Job: connect one end of an AAA cell to a wire, in a toy's remote control. 400,000 a year, two per set.

The datum is the crown of the plastic wall that carries it. The wall is 1.2 mm thick at its rounded crown and 1.38 mm at 9.4 mm below. The cell's axis is 15.85 mm below the crown, and a 44.3 mm cell ends 3.55 mm from the wall's mid-plane. Cells vary from 43.5 to 44.5 mm, and ribs stop one that lies the right way round at 2.9 mm. The contact reaches the cell through a slot 5.4 mm wide beside the wall, in a roof 9.0 to 10.4 mm below the crown. A rib of the upper housing sits 0.5 mm over the crown.

It meets plus or minus poles, carries up to 0.1 A, and takes a 0.8 mm lead on the wall's outer side. No separate fastener, please.

One bent strip can be clip, spring and terminal together. Phosphor bronze conducts, springs and solders, and a progressive die makes it fast enough for this number. It has to be CuSn8 in spring temper R740, which yields above 700 MPa, for a cell against the ribs bends the leaf to nearly 600 MPa.

The strip is 0.25 mm thick and 5 mm wide, which leaves 0.2 mm each side in the slot. It folds over the wall with a 1.28 mm gap, between the wall's thickness at its crown and at its foot, so it tightens as it is pushed down. The inner jaw is flat for 6 mm, which keeps the clip from rocking when the cell pushes on it. The housing's rib stops it from climbing off.

Below the jaw a leaf about 9.5 mm long leans 16° toward the cell when one is in place, and 8.5° further without one, which gives the contact pressure. It turns back through 57° at the height of the cell's axis, so the pole meets a round bend and not a cut edge. The outer leg runs 15.5 mm down and ends in a 1.2 mm eye for the lead.

CAD program (build123d, mm):

```python
"""Cell contact, drawn as the wall and a 44.3 mm cell hold it; it is formed with the leaf 8.5 degrees further out, at 24.5, and the outer leg closed 1.5 degrees further."""

import math
from build123d import *

CELL_L = 44.3
BOX = (50, 21.5)
BOX_WALL = 1.4
STRIP_T = 0.25
STRIP_W = 5
STRIP_R = 0.5
CLIP_GAP = 1.28
CLIP_LEG, CLIP_JAW, LEAF_ANGLE, LEAF_RETURN, LEAF_TIP, STRAP_W, EYE_D = 15.5, 6, 16, 57, 2.3, 3, 1.2  # the long jaw keeps the clip from rocking on its tab


def polar(radius, angle):
    return Vector(radius * math.cos(math.radians(angle)), radius * math.sin(math.radians(angle)))


def contact_run():
    """A contact from its outer leg over the wall to the leaf's tip, as the length of each flat and the bend after it."""
    mid, angle = STRIP_R + STRIP_T / 2, math.radians(LEAF_ANGLE)
    reach = BOX[0] / 2 + (BOX_WALL - CLIP_GAP) / 2 - CELL_L / 2 - STRIP_T
    leaf = (reach - 2 * mid * (1 - math.cos(angle))) / math.sin(angle)
    return [(CLIP_LEG, 90), (CLIP_GAP - 2 * STRIP_R, 90), (CLIP_JAW, -LEAF_ANGLE), (leaf, LEAF_RETURN), (LEAF_TIP, 0)]


def contact(width):
    """The contact's section, extruded; its origin is the crown of the wall that it grips, and the leaf stands toward -x."""
    mid = STRIP_R + STRIP_T / 2
    point, heading = Vector((CLIP_GAP + STRIP_T) / 2, -STRIP_R - CLIP_LEG), 90
    with BuildPart() as strip:
        with BuildSketch(Plane.XZ):
            with BuildLine():
                for length, bend in contact_run():
                    point = Line(point, point + polar(length, heading)) @ 1
                    if bend:
                        point = JernArc(point, polar(1, heading), mid, bend) @ 1
                        heading += bend
            trace(line_width=STRIP_T)
        extrude(amount=width / 2, both=True)
    return strip.part


with BuildPart() as clip:
    add(contact(STRIP_W))
    with Locations((CLIP_GAP / 2, 0, STRAP_W / 2 - STRIP_R - CLIP_LEG)):
        Cylinder(EYE_D / 2, 1, rotation=(0, 90, 0), mode=Mode.SUBTRACT)  # solder eye

result = clip.part
```
